- Closes one port of a duplex LC fibre coupler until a cord is plugged in.
- Port, measured from its floor: a bay 4.65 mm square at the narrowest, 13.8 deep to the mouth.
- On the floor stands a tube, 2.9 mm in diameter and 3.25 high; its open end leads to the alignment sleeve, which must stay clean.
- The next port is 6.25 mm away and is closed at the same time.
- It may stand out of the mouth by 3.5 mm at most.
- Pushed in and pulled out by fingers; it must not fall out in transport.
- Indoors, −20 to +60 °C.
- Four per outlet, 400,000 a year.

What must stay clean is the sleeve, so the plug seals on the tube and not on the square bay. TPE stretches over it: the bore starts at 3.0 mm, narrows to 2.7 within the first millimetre and to 2.6 at depth. On the 2.9 mm tube that is 7 to 9% of stretch.

A 0.9 mm web across the bore, 7 mm from the tip, closes the way in.

The body tapers from 4.5 to 4.3 mm and so clears the bay. The head is 5.8 mm across, which leaves 0.45 mm to its neighbour, and it stands 1.9 mm out of the mouth for the fingers.

At 400,000 a year a mould with many cavities pays. It parts at the head's rim, and a pin from each half forms the bore, so nothing is undercut. The hollow outer end keeps the walls near 0.9 mm.

CAD program (FreeCAD, mm):

```python
"""Dust plug."""

import FreeCAD as App
import Part
from FreeCAD import Vector

PLAY = 0.1
SNUG = 0.05
TUBE_D = 2.9
PLUG_L, PLUG_TIP_D, PLUG_NECK_D = 15.7, 4.3, 4.5
HEAD_D, HEAD_T, HEAD_BORE, HEAD_R, FLARE_L = 5.8, 0.9, 2.8, 0.2, 0.9
PLUG_BORE, PLUG_WEB_Z, PLUG_WEB_T = 3, 7, 0.9
GRIP, GRIP_Z = 0.2, 1  # the bore narrows from its mouth to the web, and grips and seals on the tube

bore, grip, rim, web = PLUG_BORE / 2, (TUBE_D - GRIP) / 2, PLUG_L - HEAD_T, PLUG_WEB_Z + PLUG_WEB_T
points = [
    (bore, 0), (PLUG_TIP_D / 2, 0), (PLUG_NECK_D / 2, rim - FLARE_L), (HEAD_D / 2, rim), (HEAD_D / 2, PLUG_L), (HEAD_BORE / 2, PLUG_L),
    (HEAD_BORE / 2 - PLAY, web), (0, web), (0, PLUG_WEB_Z), (grip - SNUG, PLUG_WEB_Z), (grip, GRIP_Z),
]
profile = Part.Face(Part.makePolygon([Vector(x, 0, z) for x, z in points + points[:1]]))
plug = profile.revolve(Vector(0, 0, 0), Vector(0, 0, 1), 360)
top = max(plug.Faces, key=lambda face: face.CenterOfMass.z)
plug = plug.makeFillet(HEAD_R, top.Edges)

result = plug
Part.show(result)
```
